At the free end of a ball-screw axis, a block carries the screw's floating bearing (40 mm outside, 12 wide, 7 to 19 in from the end face) and stops the carriage. From the base's seat, middle plane and end face: the axis is 31 up, with a 25 screw; the seat has M6 threads at ±57, 8 and 34 in, and 6 mm pins at ±74, 21 in, 6 high, off which the block must lift past the screw; M8 buffer studs, 14 long, at ±46, 50 up, push outward with 6.6 kN together; a smooth end plate has M4 threads at ±27, 7 and 70 up, and ±77, 70 up; a strip clamp 82 up and side covers with their underside 77.5 up take M4 screws 9 in, at ±66.5 and ±87.5. The block stands between shoulders on the seat at ±81.5 and goes down between ledges on the base's walls at ±97; the side covers reach in to ±73.5. The end plate has a spigot, 1.5 long, in the bearing's bore, and a G1/4 suction port, 76.5 to one side and 23 up, which must stay open to the inside of the base. A driver must pass through to six nut screws on a 51 circle, level and 45° off level on both sides; 400 a year.

The buffers decide how the block is held. 6.6 kN at 50 mm height is 330 N m, which tips the block about its outer edge and pulls 4.6 kN on each inner screw, 34 mm away, while the outer two, at 8 mm, take the small rest. Four M6 screws go down through the full height, with their heads sunk below the top face.

The block is milled from 6061 plate, 42 mm thick. The 40 mm bore is 20 deep, so the bearing stays 1 mm clear of the shoulder, and it can slide toward the end plate as the screw warms. Beyond it the bore is 38 mm. That leaves 6.5 mm round the screw, enough to lift the block off pins that stand 6 mm high. One pin has a round hole; the other has a slot with 0.5 mm of float each way, so the pair cannot bind.

The end plate's screws enter from the inner side, with sunk heads, which keeps the plate's outside smooth. Six 7 mm holes let the driver through to the nut.

CAD program (CadQuery, mm):

```python
"""Idle housing. The bearing's outer ring floats 1 short of the shoulder, which leaves room round the screw to lift the housing off its dowels.

x runs inward from the base's end face, y from its middle plane; the seat lies at z = 30, so heights over the seat are z - 30.
"""

from math import cos, radians, sin, tan
import cadquery as cq

HEIGHT = 112
SEAT_Z = 30
COVER_T = 4.5
OPENING = 73.5
END_SCREW_X, END_SCREW_Y = 9, 87.5
CLAMP_SCREW_Y = 66.5
NECK_R = 6.5
SCREW_Z = 61
NUT_CIRCLE = 51
BEARING_D = 40
HOUSING_T = 42
HOUSING_FOOT_Y, HOUSING_FOOT_Z, HOUSING_WAIST_Y, HOUSING_BEAM_Y, HOUSING_BEAM_Z = 80, 45, 69, 96, 93
HOUSING_SCREW_Y, HOUSING_DOWEL_Y, HOUSING_SCREW_INSET, HOUSING_SCREW_SINK = 57, 74, 8, 6.5
END_PLATE_SCREWS, END_PLATE_SCREW_SINK = ((27, 37), (27, 100), (77, 100)), 8  # y and z on each side: a low row and a high one
IDLE_BORE_DEPTH = 20
IDLE_BORE = 38
BUFFER_Y = 46
BUFFER_Z = 80
STUD_D = 8
STUD_L = 14
LEAD_IN = 0.5
DOWEL_D, DOWEL_L, DOWEL_SEAT, DOWEL_FLOAT = 6, 16, 10, 0.5
DOWEL_DEPTH = DOWEL_L - DOWEL_SEAT + 1
PITCHES = {4: 0.7, 8: 1.25}
BOTH = (-1, 1)


def ring(circle, angles):
    return [(circle / 2 * cos(radians(a)), circle / 2 * sin(radians(a))) for a in angles]


def blind_hole(d, depth, core, drilled, lead=0):
    """A cutter that enters at the origin and runs down z: the finished hole, then the drill's core and point."""
    r, core_r = d / 2, core / 2
    mouth = [(r + lead, 0), (r, -lead)] if lead else [(r, 0)]
    profile = [(0, 0), *mouth, (r, -depth), (core_r, -depth), (core_r, -drilled), (0, -drilled - core_r / tan(radians(59)))]
    return cq.Workplane("XZ").polyline(profile).close().revolve(360, (0, 0, 0), (0, 1, 0)).val()


def reamed(d, depth):
    return blind_hole(d, depth, round(d - 0.2, 1), depth + 1, LEAD_IN)


def tapped(d, depth):
    """Threads are plain, at the major diameter."""
    pitch = PITCHES[d]
    return blind_hole(d, depth, round(d - pitch + 0.01, 1), depth + 1.6 * pitch)


def cut_holes(body, workplane, points, cutter):
    return body.copyWorkplane(workplane).pushPoints(points).cutEach(lambda loc: cutter.moved(loc), True)


HOUSING_SCREWS = [(x, s * HOUSING_SCREW_Y) for x in (HOUSING_SCREW_INSET, HOUSING_T - HOUSING_SCREW_INSET) for s in BOTH]
IDLE_PLATE_SCREWS = [(s * y, z) for s in BOTH for y, z in END_PLATE_SCREWS]
HOUSING_CROWN_Y = OPENING - 0.5
HALF_OUTLINE = [
    (HOUSING_FOOT_Y, SEAT_Z), (HOUSING_FOOT_Y, HOUSING_FOOT_Z), (HOUSING_WAIST_Y, HOUSING_FOOT_Z),
    (HOUSING_WAIST_Y, HOUSING_BEAM_Z), (HOUSING_BEAM_Y, HOUSING_BEAM_Z),
    (HOUSING_BEAM_Y, HEIGHT - COVER_T), (HOUSING_CROWN_Y, HEIGHT - COVER_T), (HOUSING_CROWN_Y, HEIGHT),  # steps for the side covers
]
HOUSING_OUTLINE = HALF_OUTLINE + [(-y, z) for y, z in reversed(HALF_OUTLINE)]
NUT_SCREWS = ring(NUT_CIRCLE, (-45, 0, 45, 135, 180, 225))

top = cq.Workplane("XY", origin=(0, 0, HEIGHT))
cover_steps = cq.Workplane("XY", origin=(0, 0, HEIGHT - COVER_T))
inner_face = cq.Workplane("YZ", origin=(HOUSING_T, 0, 0))

housing = cq.Workplane("YZ").polyline(HOUSING_OUTLINE).close().extrude(HOUSING_T)
housing = (
    housing.edges("|X")
    .filter(lambda e: abs(e.Center().y) > HOUSING_FOOT_Y - 1 and e.Center().z < HOUSING_BEAM_Z + 1)
    .fillet(1)
)
housing = (
    housing.edges("|X")
    .filter(lambda e: abs(abs(e.Center().y) - HOUSING_WAIST_Y) < 0.01)
    .fillet(NECK_R)
)

# The second dowel of a pair only clocks the piece: it floats along y
dowel_slot = (
    cq.Workplane("XY", origin=(HOUSING_T / 2, -HOUSING_DOWEL_Y, SEAT_Z))
    .slot2D(DOWEL_D + 2 * DOWEL_FLOAT, DOWEL_D, 90)
    .extrude(DOWEL_DEPTH)
)
housing = (
    housing.cut(dowel_slot)
    .faces("<Z")
    .edges(cq.selectors.BoxSelector(
        (HOUSING_T / 2 - 4, -HOUSING_DOWEL_Y - 4, SEAT_Z - 1),
        (HOUSING_T / 2 + 4, -HOUSING_DOWEL_Y + 4, SEAT_Z + 1),
    ))
    .chamfer(LEAD_IN)
)

# bearing seat and the bore behind it
housing = (
    housing.copyWorkplane(cq.Workplane("ZY", origin=(0, 0, SCREW_Z)))
    .cboreHole(IDLE_BORE, BEARING_D, IDLE_BORE_DEPTH)
    .faces("<X")
    .edges("%CIRCLE")
    .edges(cq.selectors.RadiusNthSelector(-1))
    .chamfer(LEAD_IN)
)

# screws to the base
housing = housing.copyWorkplane(top).pushPoints(HOUSING_SCREWS).cboreHole(6.6, 11, HOUSING_SCREW_SINK)

# dowel
housing = cut_holes(
    housing, cq.Workplane("YX", origin=(HOUSING_T / 2, HOUSING_DOWEL_Y, SEAT_Z)), [(0, 0)], reamed(DOWEL_D, DOWEL_DEPTH)
)

# strip clamp screws
housing = cut_holes(housing, top, [(END_SCREW_X, s * CLAMP_SCREW_Y) for s in BOTH], tapped(4, 10))

# side cover screws
housing = cut_holes(housing, cover_steps, [(END_SCREW_X, s * END_SCREW_Y) for s in BOTH], tapped(4, 9))

# buffers
housing = cut_holes(housing, inner_face, [(s * BUFFER_Y, BUFFER_Z) for s in BOTH], tapped(STUD_D, STUD_L + 2))

# screws to the end plate
housing = housing.copyWorkplane(inner_face).pushPoints(IDLE_PLATE_SCREWS).cboreHole(4.5, 8, END_PLATE_SCREW_SINK)

# ways for a driver to the nut screws
housing = housing.copyWorkplane(inner_face).pushPoints([(y, SCREW_Z + z) for y, z in NUT_SCREWS]).hole(7)

result = housing
```
